If a robot's main axis overruns, this loose piece must stop it once, absorbing 5.4 kJ, and may then be replaced; 400 are needed a year. It turns on a fixed pin of Ø49.8, 38.5 high under a washer, which stands 428 mm from the robot's vertical axis, and it is pushed sideways by a second Ø49.8 pin that circles that axis at a radius of 295. Two fixed lugs catch it at 27° to either side, each touching it 42 to 59 mm from its pivot and 26 mm off its centreline and then falling away at 48°, and a reducer of radius 250 round the robot's axis must stay clear.

The energy has to go into bending, so the dog is S355, a tough steel with a long yield, flame cut from 38.1 mm plate. That thickness fills the pin's height with 0.2 mm to spare at either face. Such plate may be rolled over 1 mm too thick, though, and the dog would then bind under the washer, so any blank over 38.1 mm must be milled down to that.

The lugs set the arm's width at 52 mm. Its section yields at 345 × 38.1 × 52² / 4 = 8.9 kN·m, so 5.4 kJ bends it by 0.61 rad, or 35°. The lugs fall away by 48°, which leaves it room to do so.

The arm ends 172 mm from the pivot. At the stop the pushing pin bears on it about 123 mm out, and the corners of the tip, 173 mm from the pivot, pass the reducer by 5 mm. The eye is 80 mm across, which leaves 15 mm of steel round the hole, and large radii lead it into the arm. The hole is drilled to 50 mm, 0.2 mm over the pin, so the dog swings freely when pushed from either side.

CAD program (build123d, mm):

```python
"""Stop dog. It points toward -x."""

import math
from build123d import *

STOP_PIN_D = 50
DOG_L = 172
DOG_W = 52
DOG_T = 38.1
DOG_EYE = 40


def outline(points):
    """A face from corners (x, y) or (x, y, radius)."""
    corners, ends = [Vector(*p[:2]) for p in points], []
    for k, (point, corner) in enumerate(zip(points, corners)):
        if len(point) < 3:
            ends.append((corner,))
            continue
        a, b = (corners[k - 1] - corner).normalized(), (corners[(k + 1) % len(corners)] - corner).normalized()
        half, radius = math.acos(a.dot(b)) / 2, point[2]
        ends.append((corner + a * (radius / math.tan(half)), corner + (a + b).normalized() * (radius / math.sin(half) - radius), corner + b * (radius / math.tan(half))))
    edges = []
    for here, ahead in zip(ends, ends[1:] + ends[:1]):
        if len(here) == 3:
            edges.append(Edge.make_three_point_arc(*here))
        if (here[-1] - ahead[0]).length > 1e-6:
            edges.append(Edge.make_line(here[-1], ahead[0]))
    face = Face(Wire(edges))
    return face if face.normal_at().Z > 0 else -face


def plate(points, thickness, *holes):
    """A flat piece with holes given as (diameter, spots)."""
    with BuildPart() as flat:
        with BuildSketch():
            add(outline(points))
            for d, spots in holes:
                with Locations(*spots):
                    Circle(d / 2, mode=Mode.SUBTRACT)
        extrude(amount=thickness)
    return flat.part


side, eye = DOG_W / 2, DOG_EYE
half = (eye, eye, eye - 2), (-14, eye, 30), (-34, side, 16), (-DOG_L, side, 8)

result = plate((*half, *((x, -y, r) for x, y, r in half[::-1])), DOG_T, (STOP_PIN_D, ((0, 0),)))
```
